Under an aluminium load lock hangs a small turbo pump behind a gate valve, and this part leads from the lock's 40 mm port to the valve's KF40 flange; 40 are needed a year. The lock's underside is flat and may be tapped 10 mm deep; right below it lies a 20 mm thick table plate, whose opening comes within 45 mm of the port's axis, while the hinged clamp for the KF joint is 24 mm thick at its wing nut and reaches 52 mm out there. Valve and pump, with the pump's outlet valve, weigh about 3.5 kg and hang freely when the lock is vented, under high vacuum the air pushes up with 160 N, and the clamp is opened for service.

The clamp must be opened by hand, and the plate's opening is too tight for that, so the joint has to lie below the plate. At 40 mm long the stub puts the top of the clamp's wing nut 30 mm under the lock, 10 mm clear of the plate.

The upper end is a foot of 76 mm diameter and 8 mm thickness, which leaves 7 mm to the opening's edge. A groove 1.5 mm deep in it squeezes a 2 mm O-ring by 25%, so the lock needs only a flat face. Four M4 screws on a 66 mm circle carry the 35 N of valve and pump. That circle is wide enough for their heads to pass the KF flange by 2 mm, so a straight key reaches them.

The lower end is a standard KF40: 55 mm outside, a 41.2 mm recess and a 15° back for the clamp. I turn it from 304 bar, as the seal face must survive many openings without scratches.

CAD program (build123d, mm):

```python
"""Port stub KF40, drawn upside down: the foot's face against the lock is z = 0, and z runs down to the KF flange."""

from math import cos, radians, sin, tan
from typing import NamedTuple
from build123d import *

CUT = Mode.SUBTRACT
HERE = (Location(),)
WAY = {"+x": (1, 0, 0), "-x": (-1, 0, 0), "+y": (0, 1, 0), "-y": (0, -1, 0), "+z": (0, 0, 1), "-z": (0, 0, -1)}
ACROSS = {"+x": "+y", "-x": "-y", "+y": "-x", "-y": "+x", "+z": "+x", "-z": "+x"}


def point(along, spot, level):
    u, v = spot
    return {"x": (level, u, v), "y": (u, level, v), "z": (u, v, level)}[along[-1]]


def facing(at, way, turn=0):
    """A frame whose z looks along way; its y is up where way is level."""
    return Location(Plane(at, WAY[ACROSS[way]], WAY[way])) * Rot(0, 0, turn)


def polar(r, angle):
    return r * cos(radians(angle)), r * sin(radians(angle))


def circle(r, n, start=0):
    return [polar(r, start + 360 * k / n) for k in range(n)]


def middle(pair):
    return (pair[0] + pair[1]) / 2


def extent(pair):
    return pair[1] - pair[0]


def stub_seal(kf):
    return Seal(Rot(180, 0, 0), 2, kf.bore + 5)


class Screws(NamedTuple):
    """Like screws that go in along way; their heads bear at level, and they pass grip before the thread takes them."""

    kind: str
    d: float
    length: float
    grip: float
    way: str
    level: float
    spots: list
    sink: float = 0
    frames: tuple = HERE
    stuff: str = "Stainless"

    @property
    def name(self):
        return f"{self.stuff} {HEADS[self.kind]} screw M{self.d}x{self.length}"

    def seats(self, frames=None):
        back = {"+": "-", "-": "+"}[self.way[0]] + self.way[1]
        return [frame * facing(point(self.way, spot, self.level), back) for frame in frames or self.frames for spot in self.spots]


class Seal(NamedTuple):
    """An O-ring in a groove of the face that frame looks out of: round, or a rectangle with corners of r."""

    frame: Location
    cord: float
    width: float
    height: float = 0
    r: float = 0

    def seats(self):
        return [self.frame * Pos(0, 0, -GROOVE_DEPTH * self.cord / 2)]


class Flange(NamedTuple):
    outside: float
    recess: float
    tube: float
    bore: float


CAP, BUTTON, HEX = "ISO4762", "ISO7380", "ISO4017"
HEADS = {CAP: "cap", BUTTON: "button", HEX: "hexagon"}
CLEARANCE = {3: 3.4, 4: 4.5, 5: 5.5, 6: 6.6, 8: 9, 10: 11, 12: 13.5}
CAP_HEAD = {3: (5.5, 2.5), 4: (7, 3), 5: (8.5, 4), 6: (10, 5), 8: (13, 6), 10: (16, 8), 12: (18, 10)}  # across, key
GROOVE_DEPTH, GROOVE_WIDTH = 0.75, 1.35  # of an O-ring's cord
KF40 = Flange(55, 41.2, 44.45, 40)
STUB_L, STUB_T, STUB_RIM = 40, 8, 18  # bolted port stubs


def span(size):
    return sorted(size) if isinstance(size, (tuple, list)) else (-size, size)


def ring(inside, outside, z, mode=Mode.ADD):
    low, high = span(z)
    turned([(inside / 2, low), (outside / 2, low), (outside / 2, high), (inside / 2, high)], mode=mode)


def turned(profile, frame=Location(), mode=Mode.ADD):
    """A profile of (radius, z), revolved about the frame's z."""
    with BuildSketch(Plane(frame * Plane.XZ.location)) as outline:
        Polygon(*profile, align=None)
    revolve(outline.sketch.faces(), frame.z_axis, mode=mode)


def drilled(frames, d, z):
    with Locations(*[frame * Pos(0, 0, middle(z)) for frame in frames]):
        Cylinder(d / 2, extent(z), mode=CUT)


def clear(screws, frames=None):
    """Clearance holes, and counterbores where the heads are sunk."""
    drilled(screws.seats(frames), CLEARANCE[screws.d], (-screws.grip - 0.1, 0.1))
    if screws.sink:
        drilled(screws.seats(frames), CAP_HEAD[screws.d][0] + 1, (0, screws.sink))


def groove(seal):
    """The ring lies on the inner wall, where the air outside pushes it."""
    with BuildSketch(Plane(seal.frame)) as outline:
        for more, mode in (((2 * GROOVE_WIDTH - 1) * seal.cord, Mode.ADD), (-seal.cord, CUT)):
            RectangleRounded(seal.width + more, seal.height + more, seal.r + more / 2, mode=mode) if seal.r else Circle((seal.width + more) / 2, mode=mode)
    extrude(outline.sketch, -GROOVE_DEPTH * seal.cord, mode=CUT)


def kf_end(kf, frame, length):
    """An ISO 2861 flange whose face looks out along the frame's z, with its tube behind it."""
    back = 3 + tan(radians(15)) * (kf.outside - kf.tube) / 2
    steps = [(kf.bore, 2.5), (kf.recess, 2.5), (kf.recess, 0), (kf.outside, 0), (kf.outside, 3), (kf.tube, back), (kf.tube, length), (kf.bore, length)]
    turned([(d / 2, -z) for d, z in steps], frame)


def stub_screws(kf):
    return Screws(CAP, 4, 16, STUB_T, "-z", STUB_T, circle(kf.bore / 2 + STUB_RIM - 5, 4))


kf = KF40

with BuildPart() as stub:
    kf_end(kf, Pos(0, 0, STUB_L), STUB_L)
    ring(kf.bore, kf.bore + 2 * STUB_RIM, (0, STUB_T))
    groove(stub_seal(kf))
    clear(stub_screws(kf))

result = stub.part
```
